Design the shaft that carries a helical gear and plugs into a worm. Zero is the gear's middle, positive toward the motor.

From the worm end: the worm has a 19 mm keyed bore to IEC 80, for a 6 mm key and a shaft end 40 mm long, from -71.5 to -31.5. A 20 mm seal lip runs between -31 and -24. A ball bearing of 20 mm bore sits from -23 to -11. The gear has a 20 mm bore with a 6 mm keyway and a hub from -8 to 8. It must not move along the shaft in either direction. The last bearing, 15 mm bore, sits from 13.45 to 24.45.

Worst torque is 23.3 Nm at 175 rpm, always from gear to worm, with 0.7 kN at the gear's teeth, 36 mm from the axis. The bearings and gear run in oil. 20,000 shafts a year.

All features lie on one axis and no diameter passes 25 mm, so the shaft is turned from C45 bar. The keyways are then milled and the seats ground. Without centres the grinder couldn't hold all the seats true to one axis, so each end has a 60 degree centre hole, 5.3 mm across at its mouth. Its 2.5 mm pilot goes 5.5 mm deep, to keep the grinder's point off the bottom.

The 19 mm end loses 3.5 mm to its keyway. Taking the remaining 15.5 mm as a round bar, 23.3 Nm gives 32 MPa, well within plain C45, so the torque calls for no hardening. The seal's lip does: it would wear a groove in soft C45 and let the oil out, so its track, from -31 to -24, is induction-hardened to at least 45 HRC before it is ground. The 19 mm end carries a key 32 mm long.

A 25 mm collar, 3 mm wide, stands between the front bearing and the gear and is the shoulder for both. The gear's seat is ground to 20.03 mm for a light press. A 19 mm groove at 8 mm takes a circlip behind the hub.

The gear's key is only 14 mm long to stay inside the 16 mm hub. Its straight 8 mm bears at about 120 MPa, the highest load on this shaft; the press fit helps it. Bearing seats are 0.01 mm over size, and every end is chamfered.

The part in build123d (millimetres):

```python
"""Wheel shaft."""

from math import copysign
from build123d import *

def stepped(start, z, steps, end, lead=None, edge=0.5):
    """Turned outline: a face from diameter start at z, chamfered steps (diameter, to z), and a face to diameter end. The first may have a lead-in (rise, length)."""
    points = [(start / 2, z)]
    for d, to in steps:
        rise = d / 2 - points[-1][0]
        c, run = lead or [edge if abs(rise) > 2 * edge else abs(rise)] * 2
        points += [(d / 2 - copysign(c, rise), z), (d / 2, z + copysign(run, to - z)), (d / 2, to)]
        z, lead = to, None
    return list(dict.fromkeys((round(r, 4), round(h, 4)) for r, h in points + [(end / 2, z)]))


SEAT = 0.01
SHIM = 0.5  # picked at assembly, to leave its shaft 0.05 to 0.1 of end float
BEARINGS = {6010: (50, 80, 16), 7305: (25, 62, 17), 7206: (30, 62, 16), 6004: (20, 42, 12), 6001: (12, 28, 8), 6202: (15, 35, 11), 637: (7, 26, 9)}
KEYS = {5: (5, 5, 3, 2.3), 6: (6, 6, 3.5, 2.8), 8: (8, 7, 4, 3.3)}
WORM_SHAFT_BORE = 19
INPUT_FACE = 112.5
PLATE = 8
GASKET = 0.5
GASKET_SET = 0.05  # what the hard fibre gives under its screws
CASE_X = INPUT_FACE + PLATE + GASKET - GASKET_SET
PLATE_BOSS = 20.5
REAR_SEAT = 48
GEAR_X = 144
GEAR_HUB_WIDTH = 16
PINION_FROM = INPUT_FACE + PLATE_BOSS - GEAR_X
STUB, STUB_KEY, GEAR_KEY, GEAR_BORE, SHAFT_COLLAR = 40, 32, 14, 20, 25  # IEC 80 shaft end, 19 x 40
STUB_SHOULDER, REAR_SHOULDER = INPUT_FACE - GEAR_X, CASE_X + REAR_SEAT - SHIM - BEARINGS[6202][2] - GEAR_X
# The seal's track, from -31 to -24, is induction-hardened to at least 45 HRC before it is ground
SHAFT_FRONT = stepped(0, STUB_SHOULDER - STUB, [(WORM_SHAFT_BORE, STUB_SHOULDER), (20 + SEAT, PINION_FROM)], SHAFT_COLLAR)
SHAFT_REAR = stepped(0, REAR_SHOULDER + BEARINGS[6202][2], [(15 + SEAT, REAR_SHOULDER), (GEAR_BORE + 0.03, -GEAR_HUB_WIDTH / 2)], SHAFT_COLLAR)
GEAR_CLIP = (19, GEAR_HUB_WIDTH / 2, 1.5)  # groove: diameter, from, width
CENTRE_MOUTH, CENTRE_PILOT, CENTRE_DEPTH = 5.3, 2.5, 5.5  # the pilot clears the grinder's point


def turned(outline):
    with BuildPart() as part:
        with BuildSketch(Plane.XZ):
            Polygon(*outline, align=None)
        revolve(axis=Axis.Z)
    return part.part


def tube(bore, d, z0, z1):
    return turned([(bore / 2, z0), (d / 2, z0), (d / 2, z1), (bore / 2, z1)])


def join(*features, mode=Mode.ADD):
    """Adds features, or lists of them, to the piece in hand."""
    add([one for feature in features for one in (feature if isinstance(feature, list) else [feature])], mode=mode)


def cut(*features):
    join(*features, mode=Mode.SUBTRACT)


def make_key(key, length):
    with BuildPart() as part:
        with BuildSketch(Plane.YZ):
            SlotOverall(length, KEYS[key][0], rotation=90)
        extrude(amount=KEYS[key][1])
    return part.part


def key_place(d, key, z):
    return Pos(d / 2 - KEYS[key][2], 0, z)


def clip_groove(d, z, width):
    return tube(d, d + 4, z, z + width)


def centre_hole(z, way):
    """A 60 degree centre with its pilot, in the end face at z, which looks toward way (+1 or -1)."""
    r, pilot = CENTRE_MOUTH / 2, CENTRE_PILOT / 2
    cone, floor = z - way * (r - pilot) * 3 ** 0.5, z - way * CENTRE_DEPTH
    return turned([(0, z), (r, z), (pilot, cone), (pilot, floor), (0, floor)])


GEAR_KEY_AT = key_place(GEAR_BORE, 6, 0)
STUB_KEY_AT = key_place(WORM_SHAFT_BORE, 6, STUB_SHOULDER - STUB / 2 - 1)

with BuildPart() as part:
    add(turned(SHAFT_FRONT + SHAFT_REAR[::-1]))
    cut(clip_groove(*GEAR_CLIP), STUB_KEY_AT * make_key(6, STUB_KEY), GEAR_KEY_AT * make_key(6, GEAR_KEY),
        centre_hole(SHAFT_FRONT[0][1], -1), centre_hole(SHAFT_REAR[0][1], 1))

result = part.part
```
